- Purpose: carry the two live charging contacts at the back of a delivery robot, insulated from its steel base, and take the push of the dock's sprung pins.
- Datum: midway between two M4 bolts, on the battery drawer's steel floor; y points rearward.
- The bolts stand at x ±42. They pass through block and drawer into the bottom plate, and so hold the drawer too.
- Contacts: brass strip 1.5 thick and 28 wide, centred at x ±20. Each lies flat 28.5 above the floor, held by an M4 × 12 screw at y 0. It bends down, with an inside radius of 1.5, and hangs with its inner face at y 19.5.
- Nuts under the contacts' front tongues reach back to y −16.
- The rear shell's window is 102 wide.
- 6 A at 25.6 V; a poor contact may get hot.
- Quantity: 1,000 a year.

A thermoplastic could soften under a hot contact and let its screw go slack. Phenolic laminate does neither, and at this volume a plain block is milled without a mould.

The block is 100 mm wide, 1 mm inside the window at each end. It is 30.5 deep: its rear face backs the hanging contacts against the dock's pins, and its front stays 5 mm clear of the terminal nuts. The 28.5 mm height puts the contacts at their level.

Two 4.5 mm holes run right through for the bolts. The contact screws have blind M4 threads 12 mm deep, of which 10.5 are used. Below the drill points some 12 mm of laminate still insulates them from the drawer. The strips lie 12 mm apart, and about 4.5 mm from the bolts' heads.

The two long top edges have 1.2 mm chamfers; the rear one makes room for the contacts' bends.

CAD program (OpenSCAD, mm):

```openscad
// Contact block, drawn where it stands in the robot: the brief's datum lies at (0, 224, 55.5).

$fn = 96;
eps = 0.01;

PLATE_Z = 50;
PLATE_T = 4;
CONTACT_W = 100;
CLEAR_M4 = 4.5;  // clearance hole
BOTH = [-1, 1];
PLATE_TOP = PLATE_Z + PLATE_T;
BATTERY_T = 1.5;
BATTERY_Z = PLATE_TOP + BATTERY_T;

// insulating block of the charging contacts
BLOCK_Y = 213;
BLOCK_BACK = 243.5;
BLOCK_TOP = 84;
BLOCK_BOLT_X = 42;
CONTACT_X = 20;
CONTACT_Y = 224;

CONTACT_THREAD = 12;
BLOCK_CHAMFER = 1.2;

// A blind thread down from the origin, the tap drill's hole beyond it and the drill's point.
module tapped(d, thread, core, deep) {
    rotate_extrude()
        polygon([
            [0, eps],
            [0, -deep - 0.3 * core],
            [core / 2, -deep],
            [core / 2, -thread],
            [d / 2, -thread],
            [d / 2, eps]
        ]);
}

module body() {
    rotate([90, 0, 90])
        linear_extrude(height = CONTACT_W, center = true)
            polygon([
                [BLOCK_Y, BATTERY_Z],
                [BLOCK_BACK, BATTERY_Z],
                [BLOCK_BACK, BLOCK_TOP - BLOCK_CHAMFER],  // room for the contacts' bends
                [BLOCK_BACK - BLOCK_CHAMFER, BLOCK_TOP],
                [BLOCK_Y + BLOCK_CHAMFER, BLOCK_TOP],
                [BLOCK_Y, BLOCK_TOP - BLOCK_CHAMFER]
            ]);
}

difference() {
    body();
    for (s = BOTH) {
        translate([s * BLOCK_BOLT_X, CONTACT_Y, BLOCK_TOP])
            cylinder(d = CLEAR_M4, h = 70, center = true);
        translate([s * CONTACT_X, CONTACT_Y, BLOCK_TOP])
            tapped(4, CONTACT_THREAD, 3.3, CONTACT_THREAD + 3);
    }
}
```
